A robot's wheel hangs on a fixed 16 mm axle stub, and this part clamps the stub up against a flat plate. From the stub's centreline at the clamp's middle, x outward, the plate's face and the flat on the stub are both 6 mm up; four M6 bolts come down through the plate at (±10, ±22) and end 15 mm below its face. The plate, which the program calls the seat, is 6 mm of 6061-T6 under a 4 mm deck of the same, and bends with it as the bolts are tightened; a 12 mm hole at (11, 0) gives room for a screw's head. The wheel, whose body begins at x = 27, puts 160 N on the stub at x = 54 and up to 12 N·m of torque about it. The robot runs indoors, and ten clamps are needed a year.

The torque must be held by the stub's flat, so the bolts have to press the flat and not just close the clamp. I make the top face 5.8 mm above the centreline, which leaves a 0.2 mm gap to the plate. Closing it should put about 4 kN on the flat. With 5.3 mm from the middle of the flat to its edge, that resists 21 N·m against 12.

The block is 6061-T6, 42 mm long, 60 wide and 19.8 high, with 6 mm of metal under the bore. The 16 mm bore is reamed while the bar is still full. Then the top is milled away through it, so the reamer never cuts on one side only.

The four M6 threads run right through, and the bolts use 15 mm of them, two and a half diameters. Chamfers of 0.5 mm at the bore's ends let the stub in.

The model, in build123d:

```python
"""Axle saddle. The axle's flat stands proud of it, so that four bolts draw the flat against the seat."""

from build123d import *

STUB_D = 16
FLAT = 6
CLAMP_L, CLAMP_W, SADDLE_DEPTH, SADDLE_CHAMFER = 42, 60, 14, 0.5
CLAMP_GAP = 0.2  # closes at about 4 kN on the flat, before the seat can yield
CLAMP_BOLTS = [(x, y) for x in (-10, 10) for y in (-22, 22)]
ON_FLOOR = (Align.CENTER, Align.CENTER, Align.MIN)

with BuildPart() as saddle:
    with Locations((0, 0, -SADDLE_DEPTH)):
        Box(CLAMP_L, CLAMP_W, SADDLE_DEPTH + FLAT - CLAMP_GAP, align=ON_FLOOR)
    Cylinder(STUB_D / 2, CLAMP_L, rotation=(0, 90, 0), mode=Mode.SUBTRACT)
    with Locations(*[Plane((x * CLAMP_L / 2, 0, 0), z_dir=(-x, 0, 0)) for x in (-1, 1)]):
        Cone(STUB_D / 2 + SADDLE_CHAMFER, STUB_D / 2, SADDLE_CHAMFER, align=ON_FLOOR, mode=Mode.SUBTRACT)
    with Locations(*CLAMP_BOLTS):
        Hole(6 / 2)

result = saddle.part
```
